Swing brakes on a hand-led arm: a friction ring lies on the arm, and springs in the fixed plate above press it down. Three of these parts per brake pass the force on and keep the ring from turning.

Heights are from the plate's underside:

- guide: a reamed 10 mm hole, from 0 up to a cap at 33 mm;
- ring: three pockets, 10 mm wide and 3 mm deep, with their floors at −5 mm, on a 104 mm circle;
- spring: 9.8 mm outside, 25 mm free, 37 N/mm, standing between this part and the cap;
- force wanted: 185 N per spring;
- the ring drags with 9 N m in all;
- the part must follow the ring freely as it wears.

With two brakes per machine, the shop needs 120 a year.

The spring decides the length. For 185 N it must be pressed by 185 / 37 = 5 mm, to 20 mm. From the pocket's floor to the cap is 5 + 33 = 38 mm, which leaves 18 mm for the pin.

Its diameter is 9.95 mm. That gives 0.05 mm of play in the guide, enough to slide and too little to tilt far, since 13 mm of the pin stands in the hole.

The drag of 9 N m on three pins at 52 mm radius is 58 N each, below 1 MPa in shear. C45 bar is ample. The pin is turned and parted off. Both ends have a 0.5 mm chamfer, so it starts easily in the guide and pocket and can go in either way up.

The part in OpenSCAD (millimetres):

```openscad
// Push pin. Here z = 0 is its lower end, 5 mm below the plate's underside.

$fn = 96;

FORK_GAP = 10;
PIVOT_SEAL = [70, 85, 8];
CAP_SEAT = 33;
COLLAR_D = PIVOT_SEAL[0];
FRICTION_RING = [COLLAR_D + 1, 120, 8, 0.5];
RING_POCKET = 3;
PUSH_D = 10;
PUSH_PLAY = 0.05;
BRAKE_SPRING = [5.2, 9.8, 20];
PUSH_Z = FRICTION_RING[2] - RING_POCKET - FORK_GAP;
PUSH_L = CAP_SEAT - BRAKE_SPRING[2] - PUSH_Z;
CHAMFER = 0.5;

module pin() {
    r = (PUSH_D - PUSH_PLAY) / 2;
    rotate_extrude()
        polygon([
            [0, 0],
            [r - CHAMFER, 0],
            [r, CHAMFER],
            [r, PUSH_L - CHAMFER],
            [r - CHAMFER, PUSH_L],
            [0, PUSH_L]
        ]);
}

pin();
```
